- Keep feet, rags and tools out of a turning shaft coupling under a cart, from below.
- The coupling is 170 mm across and turns at 9 rpm between two upright plates. These are 360 mm apart over their outer faces; their lower edges are 130 above the floor.
- Datum along the shaft: the face of the bearing plate that closes one end. The coupling lies from 40 to 232.
- Each upright plate has two M8 threads, at 55 and 215 from that face and 40 above its lower edge.
- A 2 mm end plate, a part of its own, is welded on the guard's floor at 277 to 279 from that face. It closes the end away from the bearing plate.
- Nothing may hang lower than 90 mm above the floor.
- It comes off from below for coupling inspection. Dust, grease and the odd knock; 120 a year.

The plates already guard the sides, so only the underside is left to this part. A U of 2 mm S235 closes it: 362 mm inside to go over both plates, 70 high and 280 long. It starts 2 mm from the bearing plate and runs well past the coupling, where it carries the end plate. Without that plate a hand or rag could reach the coupling through the open end, so the guard is never fitted before it is welded in.

The floor of the U passes just under the plates and lies 126 mm above the ground, so it costs only 4 mm of clearance. The walls reach up past the M8 threads. Their holes are 10 mm, which lets them meet the threads of a welded frame without filing. Across the plates the holes give no play, and a U of 360 mm inside would leave nothing for paint and weld scatter, since the plates are 360 mm outside. So the inside is 2 mm wider, and the screws draw the thin walls against the plates. Four screws and a downward pull take it off.

It is laser cut with its holes and then bent twice, which needs no tool of its own. The upper corners of both walls are rounded to 8 mm, because someone handles this part while lying under a cart.

The part in CadQuery (millimetres):

```python
"""Coupling guard.

The origin is the middle of its underside, 142 from the bearing plate's face; y runs toward that plate and z up.
GUARD_Y and GUARD_SCREW_YS count from the cart's middle, where that face lies at 675; GUARD_FLOOR and GUARD_SCREW_Z count from the ground.
"""

import cadquery as cq

ROCKER_T = 30
ROCKER_GAP = 300
ROCKER_W = ROCKER_GAP + 2 * ROCKER_T
GUARD_T, GUARD_H, GUARD_LENGTH, GUARD_Y, GUARD_FLOOR, GUARD_CORNER, GUARD_HOLE = 2, 70, 280, 533, 126, 8, 10
GUARD_SCREW_YS = (460, 620)
GUARD_SCREW_Z = 170
GUARD_PLAY = 2  # across both plates, for paint and weld scatter; the screws draw the walls in


def trough(width, height, length, t):
    """A U that is bent from sheet: its floor lies on z = 0, and its bends have a radius of one thickness."""
    inside = (
        cq.Workplane("XY", origin=(0, 0, t))
        .box(width - 2 * t, length, height, centered=(True, True, False))
        .faces("<Z").edges("|Y").fillet(t)
    )
    return (
        cq.Workplane("XY")
        .box(width, length, height, centered=(True, True, False))
        .faces("<Z").edges("|Y").fillet(2 * t)
        .cut(inside)
    )


# It closes the room between the two upright plates from below; y runs along the shaft.
width = ROCKER_W + GUARD_PLAY + 2 * GUARD_T
holes = (
    cq.Workplane("YZ")
    .pushPoints([(y - GUARD_Y, GUARD_SCREW_Z - GUARD_FLOOR) for y in GUARD_SCREW_YS])
    .circle(GUARD_HOLE / 2)
    .extrude(width, both=True)
)
result = (
    trough(width, GUARD_H, GUARD_LENGTH, GUARD_T)
    .faces(">Z").edges("|X").fillet(GUARD_CORNER)
    .cut(holes)
)
```
